- Job: end of a sprinkler's water inlet. It carries a swivelling hose nut, backs the hose washer, and forms one half of an overload clutch.
- Datum: the washer's face; positions run inward.
- Washer: 25 mm outside, 15 mm inside.
- Nut: must pass over this part from the inner end and turn freely. Thread crests 24.6 mm; its ledge, with a 19.3 mm hole, lies at 3.3 to 5.8.
- Inlet body: ABS socket, 18 mm across, from 6.1 to 15.3, joined for good. An O-ring just beyond must be kept in.
- Clutch: four sprung fingers, 90° apart, on a turning stem. Ridges at radius 5.9, tips at 0.5, roots at 11.8. They must hold in any of many positions and slip at about 0.4 Nm.
- Loads: 8 bar; a hose pull of 50 N sideways, 80 mm outside the datum.
- Cold water, outdoors. 200,000 a year.

The socket is ABS, so this part is ABS too and is welded in with an ultrasonic shear joint, 3 mm long. Pressure puts 1.2 MPa in that weld. The sideways hose pull adds about 6 MPa if the weld alone takes the bending, and the 9 mm deep socket helps. The program draws the part as moulded: its weld band is 18.28 mm across, which leaves 0.14 mm all round to melt into the socket. A band of 18 mm, the same as the socket, would have nothing to melt and the joint would not hold.

The flange is 24.3 mm across, so it clears the nut's thread, and it overlaps the nut's ledge by 2.5 mm all round. Behind it, a 19 mm neck leaves the nut 0.15 mm a side and 0.3 mm of end play.

Inside the flange are 20 flutes. Twenty divides by four, so all the fingers drop in together, every 18°. The flutes are 0.65 mm deep and their tips stand about 0.5 mm inside the fingers' ridges, which is what makes the clutch hold. A cone above them leads the fingers in.

Everything faces along the axis, so a straight-pull mould parted at the flange is enough.

CAD program (CadQuery, mm):

```python
"""Tailpiece. z runs inward; the washer's face, the brief's datum, is at z = -46.3."""

from math import cos, radians, sin, tan
import cadquery as cq

DRAFT = tan(radians(0.6))
WELD_L = 3
BARREL_END = -40.2
TAIL_Z, TAIL_D, TAIL_NECK, TAIL_FLANGE_D, TAIL_FLANGE_Z, TAIL_END = -31, 18, 19, 24.3, -43, -46.3
FLUTES = 20
FLUTE_TIP = 5.45
FLUTE_ROOT = 6.1
FLUTE_Z = -43.5


def polar(r, angle):
    return r * cos(radians(angle)), r * sin(radians(angle))


def turned(*outline):
    """A solid of revolution about z from (r, z) corners."""
    return cq.Workplane("XZ").polyline(outline).close().revolve(360, (0, 0, 0), (0, 1, 0))


def ribbed(root, tip, count, z0, z1, shape):
    """A ribbed drum that has these radii at z0 and is drafted toward z1."""

    def section(less):
        return [polar(r - less, (k + f) * 360 / count) for k in range(count) for r, f in zip((root, tip, tip, root), shape)]

    return (
        cq.Workplane("XY", origin=(0, 0, z0))
        .polyline(section(0)).close()
        .workplane(offset=z1 - z0)
        .polyline(section(1.5 * DRAFT * abs(z1 - z0))).close()
        .loft(ruled=True)
    )


melt = 0.14  # stock all round for the weld: 0.14 draws the part as moulded, 0 as welded

r, flange, band = TAIL_D / 2, TAIL_FLANGE_D / 2, BARREL_END + WELD_L
tail = turned((6.55, TAIL_Z - 0.1), (r - 0.5, TAIL_Z - 0.1), (r - 0.22, TAIL_Z - 0.7), (r - 0.15, band + 0.3), (r + melt - 0.03, band), (r + melt, BARREL_END),
              (TAIL_NECK / 2 - 0.03, BARREL_END), (TAIL_NECK / 2, TAIL_FLANGE_Z), (flange, TAIL_FLANGE_Z), (flange, TAIL_END), (FLUTE_TIP - 0.2, TAIL_END),
              (FLUTE_TIP - 0.2, FLUTE_Z - 0.3), (6.35, FLUTE_Z + 1.4))
tail = tail.cut(ribbed(FLUTE_TIP + 0.03, FLUTE_ROOT + 0.03, FLUTES, FLUTE_Z + 1.4, TAIL_END, (-0.45, -0.06, 0.06, 0.45)))
tail = tail.cut(cq.Workplane("YZ", origin=(flange - 0.5, 0, 0)).rect(100, 100).extrude(5))  # a flat for the gate

result = tail
```
